- Job: upright wall between battery deck and drive bay of a driverless truck; carries controls, electrical panel, side covers and a screen beam.
- Datum: truck centreline, floor; x from the wall's front face.
- Below: chassis floor at 72 mm. Two girders, outer faces ±225, tops at 400; the battery bay between them stays open. Chassis side plates beside the wall: inner faces ±464, tops at 220.
- Side covers: inner faces ±465.5 at height 380, leaning in 1 degree; M5 fixings at x 30, heights 270, 500, 730.
- Roof cover: underside at 1,251, inner corners of 156 mm radius.
- Panel: M6 fixings at ±385, heights 470, 650, 830.
- At height 1,125: openings of 76 mm at 0 and ±380 for switch cups welded on behind, a 22 mm button at −170, a 56 × 36 socket at +170 with M5 fixings at +130 and +210.
- Cable ways 110 × 44 at (330, 420) and (0, 436).
- Screen beam, 380 wide, at the top: 250 N·m at height 1,125 when someone leans on the screen.
- 150 a year.

One sheet can be wall, bracket and control panel at once. I take 6 mm S235, laser-cut with all its openings, then bend a flange back along each side.

The row of controls is the weak line. Under the 380 mm beam the openings leave about 228 mm of plate, so 250,000 / (228 × 6² / 6) = 183 MPa against 235, with no help counted from the plate further out.

The flanges are 50 mm deep and run from 230 to 1,070 mm. They lean in 1 degree, so the side covers lie flat on them. At 6 mm they hold M5 threads directly, and the wall holds the panel's M6 threads, so these screws need no loose nuts behind.

Below 400 mm the middle is cut away to 225.3 mm each side. Two legs pass outside the girders to the chassis floor, with 0.3 mm to spare. The top stops at 1,250 mm, 1 mm under the roof, with corners of 160 mm radius.

The part in OpenSCAD (millimetres):

```openscad
// Hood wall. The hood's front wall; its two flanges lean with the hood and take the side covers.
//
// x counts from the load axle, so the wall's front face stands at x = 862.

$fn = 192;
eps = 0.01;

FLOOR = 60;  // underside of the base plate
BASE_T = 12;
BASE_TOP = FLOOR + BASE_T;
BODY_Y = 464;  // half width of base plate and skirt
GIRDER_Y = 215;  // two girders from the mast to the drive
GIRDER_T = 10;
GIRDER_TOP = 400;
WALL_X = 862;  // the hood's front wall
WALL_T = 6;
WALL_FLANGE = 50;
WALL_FLANGE_Z = [230, 1070];
HOOD_Y = 472;
HOOD_LOW = 380;
HOOD_TOP = 1255;
HOOD_T = 4;
HOOD_EDGE_R = 160;
HOOD_DRAFT = 1;  // the sides lean in so that the hood leaves its forming tool
PANEL_T = 2;
PANEL_GAP = 0.5;
PANEL_Y = HOOD_Y - HOOD_T - PANEL_GAP - PANEL_T;  // the side covers' inner face at the hood's lower edge
PANEL_SCREW_X = 892;
PANEL_SCREW_Z = [270, 500, 730];
BUTTON_HOLE = 22.3;
BOARD_PANEL_SCREWS = [for (y = [-385, 385], z = [470, 650, 830]) [y, z]];
STOP_BUTTON_Y = 380;  // stop buttons at either side, start button, height of the row
START_Y = -170;
SWITCH_Z = 1125;
INLET_Y = 170;  // socket for a hand charger
INLET = [56, 36];
INLET_SCREW = 40;
CUP_BORE = 76;
WALL_WAY = [330, 420];  // cables to the deck
BATTERY_WAY = [0, 436];
WALL_WAY_SIZE = [110, 44];
SIDES = [-1, 1];

SWITCHES = [for (k = [-1, 0, 1]) [k * STOP_BUTTON_Y, SWITCH_Z]];
INLET_SCREWS = [for (s = SIDES) [INLET_Y + s * INLET_SCREW, SWITCH_Z]];

low = WALL_FLANGE_Z[0];
high = WALL_FLANGE_Z[1];
top = HOOD_TOP - HOOD_T - 1;
notch = GIRDER_Y + GIRDER_T + 0.3;

function edge(z, inward) = PANEL_Y - inward - (z - HOOD_LOW) * tan(HOOD_DRAFT);

function unit(v) = v / norm(v);

// Points of the tangent arc that rounds the corner between two neighbours.
function corner_arc(before, here, after, radius) =
    let (
        back = unit(before - here),
        on = unit(after - here),
        half = acos(back * on) / 2,
        centre = here + unit(back + on) * radius / sin(half),
        start = here + back * radius / tan(half) - centre,
        from = atan2(start[1], start[0]),
        turn = sign(on[0] * back[1] - on[1] * back[0]) * (180 - 2 * half),
        steps = ceil($fn * abs(turn) / 360)
    )
    [for (i = [0 : steps])
        let (a = from + turn * i / steps)
        centre + radius * [cos(a), sin(a)]];

// Outline round the corners [u, v] or [u, v, radius].
function rounded(corners) =
    let (n = len(corners), points = [for (c = corners) [c[0], c[1]]])
    [for (k = [0 : n - 1])
        each len(corners[k]) > 2
            ? corner_arc(points[(k + n - 1) % n], points[k], points[(k + 1) % n], corners[k][2])
            : [points[k]]];

// A whole outline from the half with u > 0.
function paired(half) = concat(half, [
    for (k = [len(half) - 1 : -1 : 0])
        let (c = half[k])
        len(c) > 2 ? [-c[0], c[1], c[2]] : [-c[0], c[1]]
]);

module slot(size) {
    hull()
        for (s = SIDES)
            translate([s * (size[0] - size[1]) / 2, 0]) circle(d = size[1]);
}

module rounded_rectangle(size, r) {
    offset(r = r) square([size[0] - 2 * r, size[1] - 2 * r], center = true);
}

// The hood's leaning side: y = 0 on its face, z up from the hood's lower edge.
module leaning(y) {
    translate([0, y, HOOD_LOW]) rotate([HOOD_DRAFT, 0, 0]) children();
}

module wall_profile() {
    difference() {
        polygon(rounded(paired([
            [notch, GIRDER_TOP],
            [notch, BASE_TOP],
            [BODY_Y, BASE_TOP],
            [BODY_Y, low - 10],
            [edge(low, 18), low - 10],
            [edge(high, 18), high + 10],
            [edge(high, 1), high + 10],
            [edge(top, 1), top, HOOD_EDGE_R]
        ])));
        for (p = SWITCHES)
            translate(p) circle(d = CUP_BORE);
        translate([START_Y, SWITCH_Z]) circle(d = BUTTON_HOLE);
        translate([INLET_Y, SWITCH_Z]) rounded_rectangle([INLET[0] + 1, INLET[1] + 1], 4);
        for (p = INLET_SCREWS)
            translate(p) circle(d = 5);
        for (p = [WALL_WAY, BATTERY_WAY])
            translate(p) slot(WALL_WAY_SIZE);
        for (p = BOARD_PANEL_SCREWS)
            translate(p) circle(d = 6);
    }
}

module flange() {
    x0 = WALL_X;
    x1 = WALL_X + WALL_FLANGE;
    difference() {
        translate([0, 0, low - HOOD_LOW])
            linear_extrude(height = high - low)
                polygon(rounded([
                    [x0, -30],
                    [x0, 0, 2.5 * WALL_T],
                    [x1, 0],
                    [x1, -WALL_T],
                    [x0 + WALL_T, -WALL_T, 1.5 * WALL_T],
                    [x0 + WALL_T, -30]
                ]));
        for (z = PANEL_SCREW_Z)
            translate([PANEL_SCREW_X, eps, z - HOOD_LOW])
                rotate([90, 0, 0])
                    cylinder(d = 5, h = WALL_T + 2 * eps);
    }
}

union() {
    translate([WALL_X, 0, 0])
        rotate([90, 0, 90])
            linear_extrude(height = WALL_T)
                wall_profile();
    for (m = [0, 1])
        mirror([0, m, 0])
            leaning(PANEL_Y)
                flange();
}
```
